Camera cables run through the hollow shaft of a tilt motor. The shaft spins at up to 1,600 rpm, while the cables turn only ±45 degrees with the camera. They must never touch it.

Positions are in millimetres along the axis from the reducer's output face.

- Output hub: bore 12.06 up to 17.5. It turns with the camera. A spigot fills its mouth up to 2.8.
- Motor shaft: bore 13, from 21.5 to 91.
- Cables: two side by side, 4.8 and 4 mm thick. Behind the shaft they turn off sideways, under a cap at 107, to the arm, which does not tilt.

Grease stays on the reducer's side, behind a seal that grips a 12 mm outside diameter. The quantity is 100 a year.

A plain sleeve that turns with the camera solves this: the cables then lie almost still against it, twisting by 45 degrees at most toward the arm, and only air separates it from the shaft.

It is PVC tube, 12 mm outside and 10 mm inside, sawn to 90.5 mm. The outside suits both the hub's bore and the seal, and it leaves 0.5 mm all round in the shaft. The bore takes the two cables, 8.8 mm together. Extruded tube can run 0.1 mm over size, so the end to be glued is sanded until it enters the hub.

The sleeve starts at 3.5 mm, clear of the spigot, and ends at 94 mm, 3 mm beyond the shaft. Level with the shaft at 91 mm, it would already cover the whole of the shaft's bore. But the cables turn off right there, and one pulled tight would lie on the shaft's spinning end. Now it lies on the sleeve, whose inner edge is rounded by 0.5 mm at that end to spare it. The cables have 13 mm left under the cap to turn in. Fourteen millimetres of the sleeve are glued into the hub. The remaining 76.5 mm stand free. The hub's 0.06 mm of play lets the tube lean 0.35 mm off the axis at the shaft's far end, so it must be held central there, within 0.1 mm, while the glue sets. That leaves 0.4 mm, so the tube must be picked straight; a bow of 0.4 mm would rub, and so would a sideways pull of 4.5 N from the cables. They are tied to the arm with slack, and before the cap goes on, the gap must show all round at both ends of the tilt.

The part in FreeCAD (millimetres):

```python
"""Cable guard. Keeps the cable off the tilt motor's shaft."""

import FreeCAD as App
import Part
from FreeCAD import Vector

PILOT_H = 3
SHAFT_S = (21.5, 91)
GUARD_D = 12
GUARD_WALL = 1
GUARD_PROUD = 3  # how far it stands out of the shaft, where the cables turn off
GUARD_MOUTH = 0.5  # radius of the edge that they turn over


def barrel(d, z0, z1):
    return Part.makeCylinder(d / 2, z1 - z0, Vector(0, 0, z0))


top = SHAFT_S[1] + GUARD_PROUD
guard = barrel(GUARD_D, PILOT_H + 0.5, top)
guard = guard.cut(barrel(GUARD_D - 2 * GUARD_WALL, PILOT_H + 0.5, top))
rims = [e for e in guard.Edges if abs(e.CenterOfMass.z - top) < 0.01]
guard = guard.makeFillet(GUARD_MOUTH, [min(rims, key=lambda e: e.Curve.Radius)])

result = guard
Part.show(result)
```
